A crawler runs on six wheels inside steel pipes of 387 to 641 mm bore. Each wheel needs a tread.

- The rim is an aluminium drum, 64 mm in diameter and 32 mm wide. It stands upright, from 96 to 128 mm off the pipe's middle plane.
- The axle is 53 mm above a flat floor.
- Screw heads on the chassis reach out to 93.75 mm from the middle plane, and the tread must clear them.
- By the front wheels the nose bracket reaches out to 93.8 mm, and the button heads of its M8 screws to 98.2 mm. With the chain fully taken up, the nearest of these screws is 57 mm from the axle's axis. The tread must clear them too.
- The driven axles can float 1.1 mm sideways.
- Load: about 250 N on a wheel. When a dead crawler is dragged out, each locked wheel skids with up to 300 N.
- It has to grip dry steel on slopes, roll over weld beads, and touch the curved pipe without a sharp edge.
- Wet, muddy and abrasive surroundings.
- 360 a year.

An upright wheel in a round pipe doesn't stand on its flat tread but on its outer edge. In these bores the pipe's surface meets it at 23 to 40 degrees. So both edges have an 8 mm radius, and the contact always falls on that curve. With both edges alike, the tyre fits either side of the crawler.

Natural rubber is chosen for grip and wear. The outside is 106 mm, which gives the 53 mm axle height and leaves 21 mm of rubber over the rim to give way at weld beads. The width is the rim's 32 mm, so the tyre stands 2.25 mm clear of the screw heads at 93.75 mm and 2.2 mm clear of the nose bracket. The bracket's own screw heads reach past the tyre's inner face, and only the rounded edge lets it pass them, by 1.8 mm with the chain fully taken up. At the end of the axle's float about 1 mm is left there.

A pushed-on ring could creep when the wheel skids. The tyre is therefore moulded and vulcanised on the rim. A 300 N skid puts 300 × 53 / 32 = 497 N on a bond of 6,430 mm², only 0.08 MPa. At 360 a year one mould is enough, and the plain section parts at the middle of the tread.

CAD program (build123d, mm):

```python
"""Tyre. z is the wheel's axis; z = 0 is the face toward the crawler, 96 mm from the pipe's middle plane."""

from build123d import *

WHEEL_D = 106
WHEEL_W = 32
TYRE_EDGE = 8
RIM_D = 64


def outline(corners):
    """A face through corners (u, v), or (u, v, radius) where one is rounded."""
    if sum(a[0] * b[1] - a[1] * b[0] for a, b in zip(corners, [*corners[1:], corners[0]])) < 0:
        corners = corners[::-1]
    with BuildSketch() as sketch:
        Polygon(*[c[:2] for c in corners], align=None)
        for c in corners:
            if len(c) > 2:
                fillet(sketch.vertices().sort_by_distance((*c[:2], 0))[0], c[2])
    return sketch.sketch


def lathe(profile):
    """The half section through (radius, z) corners, ready to revolve about Z."""
    return Plane.XZ * outline(profile)


with BuildPart() as p:
    revolve(lathe([(RIM_D / 2, 0), (WHEEL_D / 2, 0, TYRE_EDGE), (WHEEL_D / 2, WHEEL_W, TYRE_EDGE), (RIM_D / 2, WHEEL_W)]), Axis.Z)

result = p.part
```
